When the user clears air from the pump, air and reagent go back into the bottle. I need the piece that leads them from the valve block down past the neck.

Take the bottle's rim as datum; the block's underside lies level with it. The socket is 10.5 mm off the bottle's axis, 3.8 mm in diameter and 8 mm deep, with a 4.6 mm lead-in, and a 2.5 mm passage feeds it. On the axis hangs the inlet valve, which reaches 5.8 mm outward. The neck is 38 mm clear and ends 28 mm below the rim. A litre of reagent stands about 60 mm below the rim, and the outlet should stay above it.

The far end is open, so there is no pressure. The liquid is concentrated nitric or hydrochloric acid or 30% peroxide, 15 to 40 °C, for trace-metal work. Make 3,000 a year.

With no pressure to hold, this can be a plain length of tube pushed into its socket. FEP resists the acids and peroxide, adds no metals and is sold as extruded tube, so the only work is a square cut at each end.

The outside is 4 mm, which the 3.8 mm socket squeezes by 0.2 mm over about 7 mm of its depth. That friction is all that holds it. A 0.75 mm wall leaves a 2.5 mm bore, the same as the passage above.

At 45 mm long, 37 mm hangs below the rim. The outlet is then 9 mm below the neck and still more than 20 mm above a litre of reagent. Sideways the tube occupies 8.5 to 12.5 mm from the axis, between the valve at 5.8 mm and the neck's wall at 19 mm.

The model, in OpenSCAD:

```openscad
// Return tube. z = 0 is its lower end, 37 mm below the bottle's rim; the tube's own axis is Z.

$fn = 96;

HOSE_D = 4;
HOSE_WALL = 0.75;
RETURN_L = 45;

eps = 0.01;

difference() {
    cylinder(d = HOSE_D, h = RETURN_L);
    translate([0, 0, -eps])
        cylinder(d = HOSE_D - 2 * HOSE_WALL, h = RETURN_L + 2 * eps);
}
```
